- Cools the LED board of a spotlight, up to 100 W, and carries the fan unit behind it.
- Datum: the front face and the beam axis; angles from the horizontal.
- Front: a 156 mm board, with M3 threads at radius 34 mm (90, 210, 330 degrees) and 72 mm (30, 150, 270). Four fixed tabs take M4 screws at radius 85 mm, every 90 degrees from 0.
- Rear: four M4 standoffs at radius 82 mm, every 90 degrees from 45, seated 56 mm behind the front face. An 80 mm fan starts at that depth and blows forward.
- The air must get past to the front, as must a 4.5 mm cable at the rim at 67.5 degrees.
- Clear bore: 184 mm.
- Dry rooms; 4,000 a year.

Fins, screw bosses and standoff posts all rise from one round plate, so the sink is die cast in A380. The front is then faced flat for the board and the holes are drilled and tapped.

The plate is 180 mm across and 4 mm thick. It carries 24 long radial fins and 16 short ones between them near the rim, all 50 mm high. They are 4 mm thick at the root; 1.5 degrees of draft leaves 1.4 mm at the tip. Every second long fin starts further out. If all 24 started near the centre they would be under 1 mm apart there, too thin for the tool.

The fins offer about 0.185 m². At 25 W/m²K, 100 W raises them about 22 K above the air, which is to be tested.

The posts are 52 mm high, so the fan stays 2 mm off the fin tips. Bosses 10 mm high give the 8 mm threaded holes enough metal behind the thin plate. Twenty-four notches in the rim let the air forward, and one of them passes the cable.

The model, in CadQuery:

```python
"""Heat sink."""

from math import cos, radians, sin, tan
import cadquery as cq

TAB_HOLE_R = 85
SINK_R, SINK_T, FINS, FIN_STARTS, FIN_END, FIN_H, FIN_T, DRAFT, ROOT_R = 90, 4, 24, (17, 34), 88, 50, 4, 1.5, 0.8
SHORT_FIN_R, SHORT_FIN_L, SHORT_FIN_ANGLES = 69, 22, (7.5, 22.5, 67.5, 82.5)  # in each quarter, clear of the post
BOSS_D = 8
BOSS_H = 10
POST_D = 10
POST_H = FIN_H + 2
POST_R = 82
POST_DRAFT = 1
STANDOFF_RING = (72, 3, 30)
SCREW_RING = (34, 3, 90)
STUD_L = 8
NOTCH_R = 88
NOTCH_D = 12


def ring(radius, count, start=0):
    return [(radius * cos(radians(start + 360 * k / count)), radius * sin(radians(start + 360 * k / count))) for k in range(count)]


LED_BOARD_HOLES = ring(*STANDOFF_RING) + ring(*SCREW_RING)
TABS, POSTS = ring(TAB_HOLE_R, 4), ring(POST_R, 4, 45)
SHORT_FINS = [
    cq.Location((0, 0, 0), (0, 0, 1), 90 * k + angle) * cq.Location((SHORT_FIN_R, 0, 0))
    for k in range(4) for angle in SHORT_FIN_ANGLES
]


def drafted_round(radius, high, draft):
    """Round block hanging from z = 0, narrowing downwards by the draft angle."""
    return cq.Solid.makeCone(radius - high * tan(radians(draft)), radius, high, cq.Vector(0, 0, -high))


def drafted_fin(length):
    """Fin hanging from z = 0, narrowing downwards."""
    lean = 2 * FIN_H * tan(radians(DRAFT))
    return (
        cq.Workplane("XY")
        .slot2D(length, FIN_T)
        .workplane(offset=-FIN_H)
        .slot2D(length - lean, FIN_T - lean)
        .loft(ruled=True)
        .val()
    )


def sink_casting():
    sink = cq.Workplane(obj=drafted_round(SINK_R, SINK_T, 3 * DRAFT))
    underside = cq.Workplane("XY", origin=(0, 0, -SINK_T))

    for k, start in enumerate(FIN_STARTS):
        fin = drafted_fin(FIN_END - start)
        sink = sink.union(
            underside.polarArray((start + FIN_END) / 2, k * 360 / FINS, 360, FINS // 2)
            .eachpoint(lambda loc: fin.moved(loc), True)
        )
    short_fin = drafted_fin(SHORT_FIN_L)
    sink = sink.union(underside.pushPoints(SHORT_FINS).eachpoint(lambda loc: short_fin.moved(loc), True))

    for places, across, high, draft in ((TABS + LED_BOARD_HOLES, BOSS_D, BOSS_H, DRAFT), (POSTS, POST_D, POST_H, POST_DRAFT)):
        boss = drafted_round(across / 2, high, draft)
        sink = sink.union(underside.pushPoints(places).eachpoint(lambda loc: boss.moved(loc), True))

    back = sink.faces("|Z").faces(">Z[-2]").val()
    roots = [edge for wire in back.innerWires() for edge in wire.Edges()]
    sink = sink.newObject(roots).fillet(ROOT_R)

    notch = drafted_round(NOTCH_D / 2, SINK_T, -3 * DRAFT)
    return sink.cut(
        cq.Workplane("XY")
        .polarArray(NOTCH_R, 180 / FINS, 360, FINS)
        .eachpoint(lambda loc: notch.moved(loc), True)
    )


SINK_THREADS = [
    (LED_BOARD_HOLES, 0, 3, -STUD_L),
    (TABS, 0, 4, -STUD_L),
    (POSTS, -SINK_T - POST_H, 4, STUD_L + 2),
]  # places, height, size, depth along z

sink = sink_casting()
for places, z, size, depth in SINK_THREADS:
    sink = sink.cut(cq.Workplane("XY", origin=(0, 0, z)).pushPoints(places).circle(size / 2).extrude(depth))

result = sink
```
